Design the outer cap of a mower's drive wheel. It hides the hub's screws and keeps grass out, and it stands in sun, rain and the odd knock. With z measured outward from the wheel's inner face, the rim ends at z = 39.5 and has a bore of 95.7 mm radius. Five catches, each 9 mm wide, reach in to 95.0 mm radius with their undersides at z = 34.9. The tyre's lip begins at 99.8 mm radius. Inside, ribs rise to z = 29. A coloured ring, 96.2 to 99.4 mm in radius, will lie on the cap with its underside at z = 41.5. For service, a rod pushes from behind through windows at 94 mm radius. Two caps go on each mower, so 20,000 a year.

The cap has to hold without tools and survive the weather, so it is moulded in ASA, which keeps its colour in the sun and flexes enough to snap.

A 2 mm flange lies on the rim at z = 39.5 and sets the depth; its upper face is the ring's seat. Below it a skirt of about 2 mm carries a bead of 95.5 mm radius, which hooks 0.5 mm behind the catches. The bead's shoulder at z = 34.85 leaves 0.05 mm of play, so the cap does not rattle, and a cone below it leads it in. The skirt stands over the service windows, where the rod can push it.

A flat face this wide would drum. Five swept pockets, 6 mm deep with a ledge at 3 mm, fold the 2.2 mm wall and stiffen it. The bead is an undercut all round, so two mould splits form the skirt's outside.

The part in build123d (millimetres):

```python
"""Wheel cap. The bead on its skirt snaps behind the barbs in the wheel's rim."""

import math
from build123d import *

RIM_R = 99
WHEEL_WIDTH = 39.5
CAP_FACE, SPOKES, POCKET_R, POCKET_SPAN, POCKET_DEPTH = 45, 5, 88, 55, 6
LEDGE_WIDTH, LEDGE_DEPTH = 6, 3  # the step along each pocket's long side


def polar(r, angle):
    return r * math.cos(math.radians(angle)), r * math.sin(math.radians(angle))


def grown(points, by):
    """An outline of corners (u, v) or (u, v, radius), moved outward."""
    turn = math.copysign(1, sum(a[0] * b[1] - a[1] * b[0] for a, b in zip(points, points[1:] + points[:1])))
    out = []
    for a, p, b in zip(points[-1:] + points[:-1], points, points[1:] + points[:1]):
        m, n = ((Vector(v[:2]) - Vector(u[:2])).normalized().cross(Vector(0, 0, turn)) for u, v in ((a, p), (p, b)))
        q = Vector(p[:2]) + (m + n) * (by / (1 + m.dot(n)))
        out.append((q.X, q.Y, *(max(r + by * math.copysign(1, m.cross(n).Z * turn), 0.3) for r in p[2:])))
    return out


def outline(corners, plane=Plane.XY):
    """A face from corners (u, v, radius); a radius of 0 stays sharp."""
    path = []
    for a, p, b in zip(corners[-1:] + corners[:-1], corners, corners[1:] + corners[:1]):
        at = Vector(p[:2])
        m, n = ((Vector(q[:2]) - at).normalized() for q in (a, b))
        half = math.radians(m.get_angle(n)) / 2
        leg, bulge = p[2] / math.tan(half), p[2] / math.sin(half) - p[2]
        path.append((at + m * leg, at + (m + n).normalized() * bulge, at + n * leg))
    edges = []
    for (start, middle, end), following in zip(path, path[1:] + path[:1]):
        edges += [Edge.make_three_point_arc(start, middle, end)] if (start - end).length > 1e-6 else []
        edges.append(Edge.make_line(end, following[0]))
    return plane * Face(Wire(edges))


def prism(corners, z0, z1, draft=0, plane=Plane.XY):
    """The outline carried from z0 to z1 along the plane's normal, narrowing by the draft."""
    start = outline(corners, plane.offset(z0))
    if not draft:
        return Solid.extrude(start, plane.z_dir * (z1 - z0))
    end = outline(grown(corners, -abs(z1 - z0) * math.tan(math.radians(draft))), plane.offset(z1))
    return Solid.make_loft([start.outer_wire(), end.outer_wire()], ruled=True)


def post(at, d, z0, z1, draft=0, plane=Plane.XY):
    """A round of diameter d at z0, narrowing toward z1 by the draft."""
    base = Plane(plane.from_local_coords((*at[:2], z0)), x_dir=plane.x_dir, z_dir=plane.z_dir * math.copysign(1, z1 - z0))
    height = abs(z1 - z0)
    return Solid.make_cone(d / 2, d / 2 - height * math.tan(math.radians(draft)), height, base) if draft else Solid.make_cylinder(d / 2, height, base)


def turned(profile):
    """A solid of revolution about z from corners (r, z) or (r, z, radius)."""
    return Solid.revolve(outline([(*p, 0)[:3] for p in profile], Plane.XZ), 360, Axis.Z)


BARB_Z = 34.9


def cap_pockets(wall):
    """Five swept pockets, each with a ledge along its long side, grown by wall."""
    sweep = [(*polar(13, POCKET_SPAN + 24), 4.2), (*polar(POCKET_R + 1, 0), 6), (*polar(POCKET_R + 7, POCKET_SPAN / 2), 70), (*polar(POCKET_R + 1, POCKET_SPAN), 6)]
    pocket = prism(grown(sweep, 0.6 * wall + 0.6), CAP_FACE + 1 - wall, CAP_FACE - POCKET_DEPTH - wall, 30)
    apex, corner = (Vector(p[:2]) for p in sweep[:2])
    way = (corner - apex).normalized()
    across, top, edge = Plane(apex, x_dir=(-way.Y, way.X, 0), z_dir=way), CAP_FACE - LEDGE_DEPTH - wall, LEDGE_WIDTH - 0.6 * wall
    ledge = [(-edge, top, 0), (edge, top, 0), (edge + POCKET_DEPTH * math.tan(math.radians(30)), top - POCKET_DEPTH, 0), (-edge, top - POCKET_DEPTH, 0)]
    pocket -= prism(ledge, -RIM_R, 2 * RIM_R, plane=across)
    return [Rot(0, 0, 360 * k / SPOKES) * pocket for k in range(SPOKES)]


CAP_WALL, CAP_SKIRT_R, CAP_SKIRT_Z = 2.2, RIM_R - 4.2, 31


def cap_room(wall):
    return post((0, 0), 2 * (CAP_SKIRT_R - 0.9 * wall), CAP_SKIRT_Z - 1, CAP_FACE - wall, 1) - cap_pockets(wall)


r, z = CAP_SKIRT_R, CAP_SKIRT_Z
with BuildPart() as cap:
    add(turned([(0, z), (r - 0.4, z), (r + 0.7, z + 2), (r + 0.7, BARB_Z - 0.05), (r, BARB_Z - 0.05), (r + 0.1, WHEEL_WIDTH), (RIM_R + 0.4, WHEEL_WIDTH), (RIM_R + 0.4, WHEEL_WIDTH + 2),
                (RIM_R - 2.9, WHEEL_WIDTH + 2), (RIM_R - 3.1, CAP_FACE, 1), (0, CAP_FACE)]))
    add(cap_pockets(0), mode=Mode.SUBTRACT)
    add(cap_room(CAP_WALL), mode=Mode.SUBTRACT)

result = cap.part
```
